Two satellite receivers ride on a round metal disc above a drone's arm. This part joins disc and arm.

- The arm is a carbon tube, 24 mm square with 2.5 mm corners and 1 mm walls. Datum: a 12 mm hole in its top face; Y runs outward along the arm, Z up.
- The disc, 100 mm across and centred on the hole, lies at Z 9. A short tongue carries it inward to Y -54.
- Four 2.2 mm screws come from below through this part and the disc, at (±16, -33) and (±20, 26). A driver must reach them with the arm in place.
- The receivers' leads drop through the disc's centre into the arm, and are sealed there with poured compound.
- Disc, receivers and cover weigh about 50 g; landings reach five times gravity.
- Rain must not collect.
- 400 a year.

The pod pulls with 0.05 kg x 9.81 x 5 = 2.5 N, so thin walls will do. The thin lugs, trough and cross slots suit sintered PA12.

The body is a trough 22 mm wide and 91 mm long, bonded along the tube's flat top. Its floor is 1.1 mm and its side walls 1.2 mm, and their upper edges carry the disc at Z 9. Two cheeks at the inner end reach 2 mm down the tube's flanks with 0.3 mm of play, and keep the part straight while the glue sets.

The screws pass through lugs 1.2 mm thick that stand out beside the tube, so a driver comes straight up past it. An 11.4 mm spigot locates the part in the hole, and its 9.5 mm bore holds the compound round the leads. Slots of 5 x 1.5 mm at floor level, near both ends and through both walls, drain the trough.

The model, in build123d:

```python
"""Pod saddle. Y runs outward along the arm and Z up; the centre of the arm's 12 mm hole, on the tube's top face, lies at (0, 176, 246)."""

from build123d import *

TUBE = 24
TUBE_WALL = 1
FORE_Z = 234
PORT_D = 12
PORT_BORE = 9.5
SPINE_Z = FORE_Z + TUBE / 2
POD_Y = 176
DISC_D = 100
DISC_Z = 255
POD_WALL = 1.1
SADDLE_FLANGE = 1.2
POD_SIDE = ((11, 122), (25, 148), (33, 182), (28, 205), (14, 217))
POD_SCREWS, POD_LUG = [(s * x, y) for x, y in ((16, 143), (20, 202)) for s in (-1, 1)], 8  # near the cover's ends, beside the tube
POD_DRAIN, POD_DRAINS_Y = (5, 1.5), (136.8, 209.3)  # slots in both walls at each end of the saddle's trough
CLEAR_TAPPING = 2.6
PRINT_PLAY = 0.3  # on each side, where a sintered piece fits into another
ON_BASE = (Align.CENTER, Align.CENTER, Align.MIN)
CUT = Mode.SUBTRACT


def block(x, y, z, mode=Mode.ADD):
    """A box between two values on each axis, in the piece that is being built."""
    with Locations((sum(x) / 2, sum(y) / 2, sum(z) / 2)):
        Box(abs(x[1] - x[0]), abs(y[1] - y[0]), abs(z[1] - z[0]), mode=mode)


def posts(d, z, at=((0, 0),), mode=Mode.ADD, plane=Plane.XY):
    """Bosses or holes of diameter d, square to a plane and between two heights above it."""
    with Locations(*[plane.location * Location((x, y, min(z))) for x, y in at]):
        Cylinder(d / 2, abs(z[1] - z[0]), align=ON_BASE, mode=mode)


def both(size):
    return -size / 2, size / 2


def rounded(plane, width, height, radius):
    with BuildSketch(plane) as sketch:
        RectangleRounded(width, height, radius)
    return sketch.sketch


def outline(plane, points):
    with BuildSketch(plane) as sketch:
        with BuildLine():
            Polyline(*points, close=True)
        make_face()
    return sketch.sketch


front, rear, width, floor = POD_SIDE[0][1], POD_SIDE[-1][1] - 4, 2 * POD_SIDE[0][0], SPINE_Z + POD_WALL
with BuildPart() as part:
    block(both(width), (front, rear), (SPINE_Z, DISC_Z))
    for s in (-1, 1):  # cheeks that straddle the tube at the nose
        extrude(outline(Plane.XZ.offset(-front), [(s * x, z) for x, z in ((width / 2 - 1, DISC_Z), (width / 2 + 1, DISC_Z), (TUBE / 2 + 2.5, SPINE_Z), (TUBE / 2 + 2.5, SPINE_Z - 2), (TUBE / 2 + PRINT_PLAY, SPINE_Z - 2),
                                                                    (TUBE / 2 + PRINT_PLAY, SPINE_Z), (width / 2 - 1, SPINE_Z))]), 12, dir=(0, 1, 0))
    for x, y in POD_SCREWS[1::2]:  # lugs of the screws
        extrude(rounded(Plane((0, y, DISC_Z)), 2 * x + POD_LUG, POD_LUG, 3), -SADDLE_FLANGE)
    block(both(width - 2.4), (POD_Y - DISC_D / 2 + 3, rear - 1.2), (floor, DISC_Z), CUT)
    for y in POD_DRAINS_Y:
        block(both(width), [y + side for side in both(POD_DRAIN[0])], (floor, floor + POD_DRAIN[1]), CUT)
    posts(PORT_D - 2 * PRINT_PLAY, (SPINE_Z - TUBE_WALL, SPINE_Z), [(0, POD_Y)])
    posts(PORT_BORE, (SPINE_Z - TUBE_WALL, DISC_Z), [(0, POD_Y)], CUT)
    posts(CLEAR_TAPPING, (SPINE_Z, DISC_Z), POD_SCREWS, CUT)

result = part.part
```
